Inside a foam-covered prosthetic foot, this beam carries a 125 kg wearer from ankle to heel and ball, 5,000 a year, in damp. From the bolt's axis and the ground: a 26 mm barrel, 55 mm long, lies across at 55 mm height, with a 16 mm stem reaching 9 mm below it; a 4 mm metal stop plate, its top at 52 mm, lies 13 to 52 mm ahead; a bumper needs a 30 mm pocket, 34 mm behind, floor at 38 mm; a bolt plate with a 36 by 10 mm hub on a 48 mm flange comes from below, hub top at 32 mm; a cushion under the heel slopes up 10 degrees from 22.5 mm height at 27 mm behind; and flexible toe strips, top at 13 mm, must roll up 25 degrees. Two 3 by 20 mm wood screws hold the stop plate, 46 mm ahead and 13 mm to either side of the middle; three 3 by 16 mm ones hold the strips, 4 mm thick together, one 90 mm ahead in the middle and two 80 mm ahead, 12 mm to either side. On the big toe's side, below 36 mm height, the foam at the arch needs the wood kept within 28.5 mm of the middle. A step puts 1,533 N on the ball, 115 mm ahead, and 5.0 kN on the stop plate at 35 mm, and the bolt clamps with 15 kN.

The bending moment peaks under the stop: 1,533 × 80 = 123 N m. Beech with the grain lengthwise takes it in a section of about 49 by 28 mm at 20 MPa, and a router cuts it from a planed block without a mould.

The keel is 182 mm long, 44 mm wide in front and 61 mm at the ankle, so the barrel bears in a half-round seat on both sides of the stem, out to its ends. The hub's counterbore leaves 10 mm of wood under the barrel. With a plain 17 mm bore for the stem, the clamp would be too much for the seat: 15 kN on about 1,070 mm² is 14 MPa across the grain, where dry beech yields at about 7 to 10 MPa and damp beech sooner, so the wood would sink and the bolt slacken. The bore is therefore 22 mm, for a glued-in sleeve of 6061-T6 aluminium, 21.7 mm outside and 17 mm inside, which stands on the hub and is hollowed on top to fit the barrel, flush with the seat, so that metal carries the clamp: 15 kN on 143 mm² is 105 MPa, and this alloy yields at 240 MPa or more. A 26 mm bar in the seat holds the sleeve true while the glue sets.

From 96 mm ahead the underside curves up with a radius of 40 mm, past 30 degrees, so the strips never bend over an edge. The top slopes down to a thin nose, since the moment falls toward the ball.

Wood is weak in shear along the grain. Beside the hub only about 610 mm² of section is left, so that place needs static and cyclic tests. Sealer goes on everywhere, bores included.

The model, in build123d:

```python
"""Keel."""

from functools import cache
from math import cos, radians, sin, sqrt, tan
from build123d import *

RIM_Z = 70
RIM_L = 105
LEDGE_Z, DECK_SLOPE = 52, 6                       # front stop; the deck falls toward the heel
ANKLE_Z, SEAT_R = 55, 13                          # half-round seat; a one-bolt adapter with a 26 mm barrel is assumed
STEM_L = 9                                        # the adapter's 16 mm stem is this long at most
SLEEVE_BORE_D = 22                                # takes a glued-in aluminium sleeve, 21.7 outside and 17 inside, round the stem
TAKE_UP = 1                                       # under the stem, so that the bolt always draws the barrel into its seat
POCKET_X, POCKET_D, POCKET_Z = 34, 30, 38         # takes the adapter's rear bumper
PIP_D, PIP_H, PIP_RING_D, PIP_RING_DEPTH = 3.5, 1.5, 6.5, 1   # a pip in a sunk ring
EDGE_R = 1
KEEL_W, ANKLE_W, TAIL_R = 44, 61, 24              # in the forefoot; wall to wall at the ankle; its round tail
KEEL_NOSE_X, KEEL_TAIL_X = -118, 64
FLARE_X, TAIL_TAPER = (-44, -13), 12              # it widens to the ankle, and narrows again
ARCH_Y, ARCH_Z = -28.5, 36                        # a rebate leaves the foam 3 of room inside the sole's arch
KEEL_CORNER_R, NOSE_R, KEEL_BLEND_R = 10, 3, 20
ROCKER_X, ROCKER_R = -96, 40                      # the toe strips roll up onto the nose
INSTEP_X, INSTEP_SLOPE = -46, 21                  # the keel's top falls to the nose from the ledge's level here
LAND_Z, LAND_X = 13, -70                          # flat for the toe strips
BELLY_Z, BELLY_X = 22, (-26, 24)                  # flat for the bolt plate
TAIL_SLOPE = 10                                   # its underside rises over the heel cushion
HUB_D = 36
HUB_PLAY = 0.3
STOP_T = 4
PLATE_SCREWS = [(-46, y) for y in (-13, 13)]      # they hold the stop plate, under the foam
PLATE_SCREW = (3, 20)                             # diameter and length
STRIP_T = 2
STRIP_SCREWS = [(-90, 0), (-80, -12), (-80, 12)]                                          # behind where the strips bend
STRIP_SCREW = (3, 16)                             # diameter and length
PILOT = 0.7
PILOT_SPARE = 0.5
SEAT_X = sqrt(SEAT_R ** 2 - (ANKLE_Z - LEDGE_Z) ** 2)
TAIL_MIDDLE_X = KEEL_TAIL_X - TAIL_R
STEM_Z = ANKLE_Z - SEAT_R - STEM_L - TAKE_UP
STOP_Z = LEDGE_Z - STOP_T
UP = Vector(0, 0, 1)
ON_BASE = (Align.CENTER, Align.CENTER, Align.MIN)


def deck_z(x):
    return LEDGE_Z - (x - SEAT_X) * tan(radians(DECK_SLOPE))


def tail_z(x):
    return BELLY_Z + (x - BELLY_X[1]) * tan(radians(TAIL_SLOPE))


@cache
def keel_side():
    """The keel's outline from the side: rocker, underside, tail, deck, seat, the stop plate's bed, instep and nose."""
    chin = (KEEL_NOSE_X, LAND_Z + ROCKER_R - sqrt(ROCKER_R ** 2 - (ROCKER_X - KEEL_NOSE_X) ** 2))
    brow = (KEEL_NOSE_X, LEDGE_Z - (INSTEP_X - KEEL_NOSE_X) * tan(radians(INSTEP_SLOPE)))
    crest = (INSTEP_X - STOP_T / tan(radians(INSTEP_SLOPE)), STOP_Z)
    brink = (-sqrt(SEAT_R ** 2 - (ANKLE_Z - STOP_Z) ** 2), STOP_Z)
    with BuildSketch(Plane.XZ) as side:
        with BuildLine():
            RadiusArc(chin, (ROCKER_X, LAND_Z), -ROCKER_R)
            Polyline((ROCKER_X, LAND_Z), (LAND_X, LAND_Z), (BELLY_X[0], BELLY_Z), (BELLY_X[1], BELLY_Z),
                     (KEEL_TAIL_X, tail_z(KEEL_TAIL_X)), (KEEL_TAIL_X, deck_z(KEEL_TAIL_X)), (SEAT_X, LEDGE_Z))
            ThreePointArc((SEAT_X, LEDGE_Z), (0, ANKLE_Z - SEAT_R), brink)
            Polyline(brink, crest, brow, chin)
        make_face()
        for places, radius in (((KEEL_NOSE_X, crest[0]), NOSE_R), ((BELLY_X[0],), KEEL_BLEND_R), ((brink[0], SEAT_X), EDGE_R)):
            fillet([v for v in side.vertices() if any(abs(v.X - x) < 1e-3 for x in places)], radius)
    return side.sketch


@cache
def keel_plan():
    """The keel's outline from above."""
    taper = radians(TAIL_TAPER)
    x, y = TAIL_MIDDLE_X + TAIL_R * sin(taper), TAIL_R * cos(taper)
    flank = [(KEEL_NOSE_X, KEEL_W / 2), (FLARE_X[0], KEEL_W / 2), (FLARE_X[1], ANKLE_W / 2), (x - (ANKLE_W / 2 - y) / tan(taper), ANKLE_W / 2), (x, y)]
    with BuildSketch() as plan:
        with BuildLine():
            Polyline(*reversed(flank), *((a, -b) for a, b in flank))
            ThreePointArc((x, -y), (KEEL_TAIL_X, 0), (x, y))
        make_face()
        fillet([v for v in plan.vertices() if KEEL_NOSE_X < round(v.X) < TAIL_MIDDLE_X], KEEL_BLEND_R)
        fillet(plan.vertices().group_by(Axis.X)[0], KEEL_CORNER_R)
    return plan.sketch


@cache
def keel_form():
    """The keel as the foam meets it."""
    with BuildPart() as keel:
        extrude(keel_side(), amount=ANKLE_W, both=True)
        extrude(keel_plan(), amount=RIM_Z, dir=UP, mode=Mode.INTERSECT)
        with Locations((0, ARCH_Y, ARCH_Z)):
            Box(RIM_L, ANKLE_W, ARCH_Z, align=(Align.CENTER, Align.MAX, Align.MAX), mode=Mode.SUBTRACT)
    return keel.part


STRIP_PILOTS, PLATE_PILOTS = [(places, face_z, PILOT * diameter, length - grip + PILOT_SPARE) for places, face_z, grip, (diameter, length)
                              in ((STRIP_SCREWS, LAND_Z, 2 * STRIP_T, STRIP_SCREW), (PLATE_SCREWS, STOP_Z, STOP_T, PLATE_SCREW))]


@cache
def make_keel():
    # Beech, the grain along the foot
    # Its top is the seat and deck of the ankle recess, so barrel and bumper bear on wood
    # The sleeve stands on the bolt plate's hub, flush with the seat, and carries the bolt's clamp to the barrel
    with BuildPart() as keel:
        add(keel_form())
        with Locations((POCKET_X, 0, POCKET_Z)):
            Cylinder(POCKET_D / 2, LEDGE_Z, align=ON_BASE, mode=Mode.SUBTRACT)
        fillet(keel.edges(Select.LAST).filter_by(GeomType.ELLIPSE), EDGE_R)
        with Locations((POCKET_X, 0, POCKET_Z - PIP_RING_DEPTH)):
            Cylinder(PIP_RING_D / 2, PIP_RING_DEPTH, align=ON_BASE, mode=Mode.SUBTRACT)
            Cylinder(PIP_D / 2, PIP_H, align=ON_BASE)
        fillet(keel.edges(Select.LAST).sort_by(Axis.Z)[-1], PIP_H / 3)
        with Locations(Location((0, 0, BELLY_Z), (180, 0, 0))):
            CounterBoreHole(SLEEVE_BORE_D / 2, (HUB_D + HUB_PLAY) / 2, STEM_Z - BELLY_Z)
        fillet(keel.edges(Select.LAST).sort_by(Axis.Z)[0], EDGE_R)
        for (places, z, diameter, depth), turn in ((STRIP_PILOTS, 0), (PLATE_PILOTS, 180)):
            with Locations([Location((x, y, z), (turn, 0, 0)) for x, y in places]):
                Cylinder(diameter / 2, depth, align=ON_BASE, mode=Mode.SUBTRACT)
    return keel.part


result = make_keel()
```
